This wheel goes under the foot of a shuffling toy, where it must roll forward freely and be held when it is pushed back. It turns on a fixed 2 mm steel pin, the datum, between two bosses 14 mm apart, and carries a soft tyre 14 mm across, 8 mm wide, with a 9.7 mm bore. A pawl 2.2 mm thick drops on it from above, between 4.6 and 6.8 mm to one side of the wheel's middle, and must stop up to 5 N at the tread. Less than 3 mm of travel may be lost before it catches. Left and right feet are mirrored, four wheels go in each toy, and 400,000 a year are fitted by hand on dusty-floor toys that get no service.

Wheel and ratchet are one acetal moulding, which runs on the steel pin with 0.16 mm of play and no bearing.

To lose under 3 mm of a 44 mm circumference takes at least 15 teeth; I use 16, or 2.75 mm each. They are square, 0.7 mm thick and 0.9 mm high. With 5 N at the tread, a tooth tip sees 7 N, about 36 MPa at its root over the pawl's width, which acetal bears.

Square teeth have no direction, and a ring of them stands on both sides of the tyre's seat. So the wheel fits either foot either way round, there is one tool, and nobody can fit it wrongly. The seat is 10 mm across, so the tyre grips by stretching 0.3 mm. Overall width is 13.6 mm, and both ends of the bore are chamfered.

CAD program (build123d, mm):

```python
"""Wheel. A seat for the tyre between two rings of square teeth: it fits either foot either way round, and the pawl alone sets the way it rolls."""

from math import radians, tan
from build123d import *

WHEEL_SEAT = 5
TYRE_W = 8
RATCHET = (16, 4, 4.9, 0.7, 2.8)
SHAFT_D = 2


def spot(axis, along, u=0, v=0):
    """A point at (u, v) in the view along an axis: (y, z) for x, (x, z) for y, (x, y) for z."""
    return Vector({"x": (along, u, v), "y": (u, along, v), "z": (u, v, along)}[axis])


def rod(axis, at, start, end, d, taper=0):
    """A round of diameter d at start; it narrows by taper degrees a side toward end."""
    length, plane = abs(end - start), Plane(spot(axis, start, *at), x_dir=spot(axis, 0, 3, 1), z_dir=spot(axis, end - start))
    return Solid.make_cone(d / 2, d / 2 - length * tan(radians(taper)), length, plane) if taper else Solid.make_cylinder(d / 2, length, plane)


def lead_in(axis, at, mouth, side, d):
    """The chamfer at the mouth of a bore that runs toward that side."""
    return rod(axis, at, mouth, mouth + side * 0.7, d + 0.9, 40)


count, root, tip, thick, wide = RATCHET
with BuildPart() as wheel:
    with BuildSketch():
        Circle(root)
        with PolarLocations(tip - 1, count):
            Rectangle(2, thick)
    extrude(amount=TYRE_W / 2 + wide, both=True)
    Cylinder(WHEEL_SEAT, TYRE_W)
    Hole(SHAFT_D / 2 + 0.08)
    add([lead_in("z", (0, 0), way * (TYRE_W / 2 + wide), -way, SHAFT_D) for way in (1, -1)], mode=Mode.SUBTRACT)

result = wheel.part
```
